A track sprocket has to be fixed to its shaft by a piece that can be drawn off for service. All distances run outward from the outer bearing's face. The shaft is 25 mm, with an 8 x 7 mm key lying from 14 to 50 mm, and a nut's 40 mm washer bears at 55 mm. A fixed lip seal needs a 35 mm running face from 2 to 9 mm; its carrier ends at 10. The sprocket plate is 10 mm thick with its outer face at 41 mm. It has a 45.4 mm bore and four tapped M10 holes on a 70 mm circle, and its windows begin 53 mm from the axis. Peak torque is 160 N m, with 2.84 kN of radial pull. Wet soil reaches it. The rate is 600 a year.

The piece is a stepped sleeve with a flange, turned in C45 and zinc plated with the fits masked. The steps follow from inside out: a 35 mm seal face for the first 14 mm, then a 45 mm pilot that centres the sprocket, then a 92 mm flange, 7 mm thick, against the sprocket's outer face. A 42 mm nose takes the nut's washer at 55 mm.

With the flange outside, the sprocket bolts are reached without disturbing the seal. The sprocket itself can't pass the flange, though: to change it the hub is drawn off, and its seal face leaves the lip. Each bolt carries 160 / (4 x 0.035) = 1.1 kN. The key's straight 28 mm, about 3 mm deep in the hub, sees 152 MPa.

The keyway is broached right through. That leaves little more than 1 mm under the seal face, but the key starts only where the 45 mm pilot begins, so no torque passes the thin part. But the keyway also runs beneath the lip, from the washer to the bearing, where only 0.2 mm of end face closes it at its corners. Left open, it would let wet soil creep past the seal. It can't stop short of the lip, as the hub slides on over the key, so it is closed at the outer end. At each fitting, the 5 mm of keyway beyond the key and the mouth of the bore are filled with silicone sealant, and the washer is bedded in it. The sealant is a neutral-curing one, as the acetic kind attacks zinc and steel. The nut is tightened while it is wet, so that the washer still seats on metal. Whoever draws the hub off cleans out the old sealant and fills it afresh.

CAD program (build123d, mm):

```python
"""Drive hub. Z points outward from the middle of the machine; the outer bearing's face is at Z = 482."""

from math import cos, radians, sin
from build123d import *

UP = (Align.CENTER, Align.CENTER, Align.MIN)
CUT = Mode.SUBTRACT
CLEAR = {3: 3.4, 4: 4.5, 5: 5.5, 6: 6.6, 8: 9, 10: 11, 16: 17}  # ISO 273 clearance holes


def sind(a):
    return sin(radians(a))


def cosd(a):
    return cos(radians(a))


TRACK_Y = 518
SPROCKET_T = 10
HUB_PCD, HUB_FLANGE_D, HUB_FLANGE_T, HUB_PILOT_D, HUB_NOSE_D, HUB_SEAL_D = 70, 92, 7, 45, 42, 35
HUB_Y = (482, 496, TRACK_Y + SPROCKET_T / 2, 537)  # bearing, pilot, flange, nose
SHAFT_D = 25
KEY = (8, 7, 36)
KEY_DEPTH = 4


def circle_of(pcd, count=4, start=45):
    return [(pcd / 2 * cosd(start + 360 * k / count), pcd / 2 * sind(start + 360 * k / count)) for k in range(count)]


def holes(d, points, plane=Plane.XY, depth=2000):
    """Holes square to the plane, reaching depth to both sides of it."""
    with Locations(*(plane.location * Pos(p) for p in points)):
        Cylinder(d / 2, 2 * depth, mode=CUT)


def block(x, y, z, mode=Mode.ADD):
    with Locations((sum(x) / 2, sum(y) / 2, z[0])):
        Box(x[1] - x[0], y[1] - y[0], z[1] - z[0], align=UP, mode=mode)


def broken(points):
    """An outline of (r, z) corners; a third number is the chamfer at that corner."""
    out = []
    for k, p in enumerate(points):
        here = Vector(p[:2])
        ways = [(Vector(q[:2]) - here).normalized() for q in (points[k - 1], points[(k + 1) % len(points)])]
        out += [tuple(here + way * p[2])[:2] for way in ways] if len(p) > 2 else [p]
    return out


def turned(points, mode=Mode.ADD):
    with BuildSketch(Plane.XZ) as sketch:
        Polygon(*broken(points), align=None)
    revolve(sketch.sketch, Axis.Z, mode=mode)


HUB = [(SHAFT_D / 2, HUB_Y[0], 0.5), (HUB_SEAL_D / 2, HUB_Y[0], 1), (HUB_SEAL_D / 2, HUB_Y[1]), (HUB_PILOT_D / 2, HUB_Y[1], 1), (HUB_PILOT_D / 2, HUB_Y[2]), (HUB_FLANGE_D / 2, HUB_Y[2])]
HUB += [(HUB_FLANGE_D / 2, HUB_Y[2] + HUB_FLANGE_T, 0.5), (HUB_NOSE_D / 2, HUB_Y[2] + HUB_FLANGE_T), (HUB_NOSE_D / 2, HUB_Y[3], 1), (SHAFT_D / 2, HUB_Y[3])]
HUB_KEYWAY = SHAFT_D / 2 + KEY[1] - KEY_DEPTH + 0.3
HUB_BOLTS = circle_of(HUB_PCD, start=0)

with BuildPart() as part:
    turned(HUB)
    block((0, HUB_KEYWAY), (-KEY[0] / 2, KEY[0] / 2), (HUB_Y[0], HUB_Y[3]), CUT)  # its outer end is filled with sealant at each fitting
    holes(CLEAR[10], HUB_BOLTS)

result = part.part
```
